Each arm of a spraying drone is a carbon tube, 35 mm outside, gripped at the hub between a lower saddle and the part wanted here. Distances run from the hub's centre along the tube's axis, and up from that axis.

- The saddle reaches from 78 to 132 mm and is 53 mm wide. Its face lies 0.5 mm below the axis, with M4 threads at 87 and 123 mm, 22.5 mm either side.
- A plate lies on top, 21 mm above the axis. It has 4.5 mm holes at 98 and 112 mm, ±22.5, and 8 mm access holes over the saddle's threads.
- The tube ends at 86 mm and has a 3.2 mm hole in its crown at 105 mm. It must neither slide nor turn. The plate has 6.5 mm openings at 84.5 and 105 mm.
- Room: 70 to 140 mm out, 30 mm either side.
- Full thrust: 91 N m about the clamp's middle, lifting the arm's outer end.
- Outdoors, with damp and farm chemicals. 6,000 a year.

The section is the same all along the tube, so I saw the cap from a 6061-T6 extrusion, 54 mm long, and drill it in a jig. At 6,000 a year the extrusion die is soon paid for, and only holes remain to be machined. Anodising protects it.

The section is a half ring between two posts 8 mm wide. Notches between ring and posts save weight and leave 3.5 mm of metal over the tube's crown. The lower face stops 0.5 mm above the axis, which leaves a 1 mm gap to the saddle, so the screws grip the tube before the halves meet.

The moment acts over about 36 mm: 91 / 0.036 = 2.5 kN, mostly on the two outer M4 screws. That is about 1.3 kN each, or 150 MPa.

Four M4 threads take the plate. Two M3 threads in the crown take stop screws, one behind the tube's end and one in its hole.

The part in CadQuery (millimetres):

```python
"""Root cap. x = 0 is its inner end, 78 mm from the hub's centre; z = 0 is the tube's axis."""

import math
import cadquery as cq

TUBE_D = 35
TUBE_START = 86  # inner end of an arm, from the centre
UPPER_PLATE_Z = 21
ROOT_START, ROOT_L, ROOT_HALF = 78, 54, 26.5  # arm saddle and cap
ROOT_SCREWS = [(x, y) for x in (87, 123) for y in (-22.5, 22.5)]
LIMIT_R, RETAIN_R = TUBE_START - 1.5, 105
UPPER_SCREWS = [(x + (11 if x < RETAIN_R else -11), y) for x, y in ROOT_SCREWS]
CLAMP_GAP = 1
COARSE = {3: 0.5, 4: 0.7}  # metric pitches


def tan(degrees):
    return math.tan(math.radians(degrees))


def tapped(size, thread):
    """The cutter for a tapped hole down from the origin, with the drill's point."""
    r = (size - COARSE[size]) / 2
    depth = thread + 3 * COARSE[size]
    return (
        cq.Workplane("XZ")
        .polyline([(0, 0), (size / 2, 0), (size / 2, -thread), (r, -thread), (r, -depth), (0, -depth - r * tan(31))])
        .close()
        .revolve(360, (0, 0, 0), (0, 1, 0))
    )


def cradle(height):
    """The body of the root cap: two posts and a half ring, with the tube's axis at the origin."""
    inner = ROOT_HALF - 8
    notch = (
        cq.Workplane("YZ")
        .polyline([(7, height + 1), (inner, 12), (inner, height + 1)])
        .close()
        .extrude(ROOT_L)
        .edges("|X")
        .edges("<Z")
        .fillet(1.5)
    )
    return (
        cq.Workplane("XY", origin=(0, 0, CLAMP_GAP / 2))
        .box(ROOT_L, 2 * ROOT_HALF, height - CLAMP_GAP / 2, centered=(False, True, False))
        .cut(notch)
        .cut(notch.mirror("XZ"))
        .cut(cq.Workplane("YZ").circle(TUBE_D / 2).extrude(ROOT_L))
    )


cap = cradle(UPPER_PLATE_Z).cut(
    cq.Workplane("XY", origin=(-ROOT_START, 0, UPPER_PLATE_Z))
    .pushPoints(ROOT_SCREWS)
    .circle(4.5 / 2)
    .extrude(-22)
)
for x, y in UPPER_SCREWS:
    cap = cap.cut(tapped(4, 9).translate((x - ROOT_START, y, UPPER_PLATE_Z)))
for r in (LIMIT_R, RETAIN_R):
    cap = cap.cut(tapped(3, 5).translate((r - ROOT_START, 0, UPPER_PLATE_Z)))

result = cap
```
